Boards are lifted onto a router table over its front edge, and their corners strike the end apron just there. The apron is a flat 3 mm steel sheet. Strengthen its front corner from the outside.

Coordinates on the apron's outer face: x = 0 at the table's front edge, positive toward the operator; z = 0 at the apron's lower edge. The apron ends at x = 22 mm. Its top is at z = 195, and the upper front corner is cut off from (22, 185) to (12, 195). The nearest screws sit at x = -60, with heads 9.5 mm across, and must stay free for a key.

Whatever you add must follow the apron's edges, with nothing standing out past them to catch a sleeve. It is seen by every customer and is coated together with the apron. One per machine, 150 a year.

A flat patch does this. I cut it by laser from 1.5 mm DC01, the same kind of steel as the apron, so it welds on easily and takes the same powder coat. With the apron's 3 mm it makes 4.5 mm at the corner that gets struck.

The front, top and bottom edges repeat the apron's own outline, including the 10 x 10 mm cut corner. Nothing overhangs, and the weld can run along matching edges.

The free choice is how far back it goes. I end it at x = -40, which makes the patch 62 mm wide and 195 mm high. The screw heads reach to about x = -55, so 15 mm stays clear for the key and for removing the apron.

There are no holes or folds. At 150 a year the laser needs no tool for it, and the piece can be nested in the waste of larger sheets.

CAD program (CadQuery, mm):

```python
"""Apron corner, drawn lying flat: x is the brief's x, y is its height z, and the thickness rises along z from the apron's outer face."""

import cadquery as cq

TABLE_Z = 800
GRID_T = 25
APRON_OUT = 22
APRON_Z = 580
APRON_BEVEL = 10
APRON_TOP = TABLE_Z - GRID_T
CORNER_SEAM_X, CORNER_T = -40, 1.5

# The steel patch takes only the outer edge and cut corner of the long aluminium apron along the table's front.
h = APRON_TOP - APRON_Z

result = (
    cq.Workplane("XY")
    .polyline([
        (CORNER_SEAM_X, 0),
        (APRON_OUT, 0),
        (APRON_OUT, h - APRON_BEVEL),
        (APRON_OUT - APRON_BEVEL, h),
        (CORNER_SEAM_X, h),
    ])
    .close()
    .extrude(CORNER_T)
)
```
